- Closes the electronics housing of a 100 m underwater vehicle and carries three modules inside. Salt water, 1.0 MPa; proof 1.5 MPa.
- Origin: centre of the joint face; x starboard, y up, mm.
- Housing: opening 185 x 123, corners 21.5; flange 216 x 154, corners 37; O-ring in the housing on a 192 x 130 line. M4 threads at (0, ±72.3), (±48, ±72.3), (±103.3, 14), (±93.8, ±62.8).
- Battery connector at (0, 33), outside: 22 boss passes through, M3 screws at x ±14.5 from inside, 42 flange with its own ring.
- M10 x 1 fittings with 8 mm stems at (76, 44) and (76, 14).
- Modules inside, M3 at (-75, -28), (9, -28), (25, -30), (69, -30), (-73, 38), (-29, 38).
- The housing's long walls need propping at the mouth.
- Quantity: 40 yearly.

Water presses this lid onto its seat, so bending sets the thickness, not the screws. At 9 mm, the 185 x 123 mm span carries 0.49 x 1.5 x 123²/9² = 137 MPa at proof, against a yield of about 240 for 6061-T6. The connector opening raises that locally, so it needs a pressure test.

The same 9 mm holds the whole 8 mm stem of each fitting, and the blind M3 holes for the modules still leave 3 mm of metal.

A rim 4 mm high and 2.5 mm thick enters the mouth with 0.15 mm play a side and props the walls once they start to bend in. Its edge is chamfered 0.5 mm to find the opening. The joint face stays flat because the groove is in the housing. Sealing face, rim and outline are milled in one set-up, then the lid is anodised.

CAD program (build123d, mm):

```python
"""Hull cover."""

from build123d import *

HULL_Z = -3
HULL_W = 196
HULL_H = 134
HULL_R = 27
HULL_WALL = 5.5
FLANGE_W = 10
COVER_T = 9
COVER_SCREWS = [(x, s * 72.3) for x in (-48, 0, 48) for s in (1, -1)] + [(s * 103.3, 14) for s in (1, -1)] + [(a * 93.8, b * 62.8) for a in (1, -1) for b in (1, -1)]
ACCESSORY_AT, SPARE_AT = (76, 44), (76, 14)
STEM_D = 10
FEED_Z = 30
FEED_BOSS = 22
FEED_SCREW_X = 14.5
MODULES = {"Video computer": ((-33, -28), (76, 50, 16)), "Tether modem": ((47, -30), (36, 40, 12)), "Main relay": ((-51, 38), (36, 26, 18))}
SPIGOT_W = 2.5
SPIGOT_PLAY = 0.15
LEAD_IN = 0.5
COVER_SPIGOT = 4
PITCH = {2.5: 0.45, 3: 0.5, 4: 0.7, 5: 0.8, 6: 1, 8: 1.25, 10: 1}
CLEAR = {2.5: 2.9, 3: 3.4, 4: 4.5, 5: 5.5, 6: 6.6}
DOWN = (Align.CENTER, Align.CENTER, Align.MAX)
Z = Vector(0, 0, 1)


def facing(point, normal, x=None):
    """A place on a face, with z out of it."""
    return Plane(Vector(point), x_dir=x, z_dir=normal).location


def hole(d, depth):
    Cylinder(d / 2, depth, align=DOWN, mode=Mode.SUBTRACT)


def tapped(d, reach):
    """A blind thread for a screw that goes in so far: the tap runs past its tip, and the drill past the tap."""
    hole(d, reach + 1.8 * PITCH[d])
    hole(round(d - PITCH[d], 1), reach + 3.5 * PITCH[d])


HULL_ROOM = (HULL_W - 2 * HULL_WALL, HULL_H - 2 * HULL_WALL, HULL_R - HULL_WALL)
HULL_FLANGE = (HULL_W + 2 * FLANGE_W, HULL_H + 2 * FLANGE_W, HULL_R + FLANGE_W)
FEED_Y = FEED_Z - HULL_Z


def inset(room, by):
    return room[0] - 2 * by, room[1] - 2 * by, room[2] - by


def spigot_bore(room):
    return room[0] - 2 * (SPIGOT_PLAY + SPIGOT_W), room[1] - 2 * (SPIGOT_PLAY + SPIGOT_W), max(room[2] - SPIGOT_PLAY - SPIGOT_W, 8.2)


def spigot(room, high):
    """Rim on a lid that enters a housing's mouth, and props its walls against the water."""
    with BuildPart() as rim:
        with BuildSketch():
            RectangleRounded(*inset(room, SPIGOT_PLAY))
        extrude(amount=high)
        chamfer(rim.edges().group_by(Axis.Z)[-1 if high > 0 else 0], LEAD_IN)
        with BuildSketch():
            RectangleRounded(*spigot_bore(room))
        extrude(amount=high, mode=Mode.SUBTRACT)
    return rim.part


def module_screws(name):
    (x, y), size = MODULES[name]
    return [(x + s * (size[0] / 2 + 4), y) for s in (1, -1)]


def feed_opening(y, top):
    """For the boss and the two screws of a feed connector, in a lid whose upper face lies at top."""
    with BuildPart() as opening:
        with BuildSketch(Plane.XY.offset(top)):
            with Locations((0, y)):
                Circle(FEED_BOSS / 2 + 0.1)
                with GridLocations(2 * FEED_SCREW_X, 1, 2, 1):
                    Circle(CLEAR[3] / 2)
        extrude(amount=-COVER_T)
    return opening.part


with BuildPart() as cover:
    with BuildSketch():
        RectangleRounded(*HULL_FLANGE)
    extrude(amount=COVER_T)
    add(spigot(HULL_ROOM, -COVER_SPIGOT))
    with Locations([(x, y, COVER_T) for x, y in COVER_SCREWS]):
        hole(CLEAR[4], COVER_T)
    with Locations((*ACCESSORY_AT, COVER_T), (*SPARE_AT, COVER_T)):
        hole(STEM_D, COVER_T)
    add(feed_opening(FEED_Y, COVER_T), mode=Mode.SUBTRACT)
    with Locations([facing((x, y), -Z) for name in MODULES for x, y in module_screws(name)]):
        tapped(3, 4)

result = cover.part
```
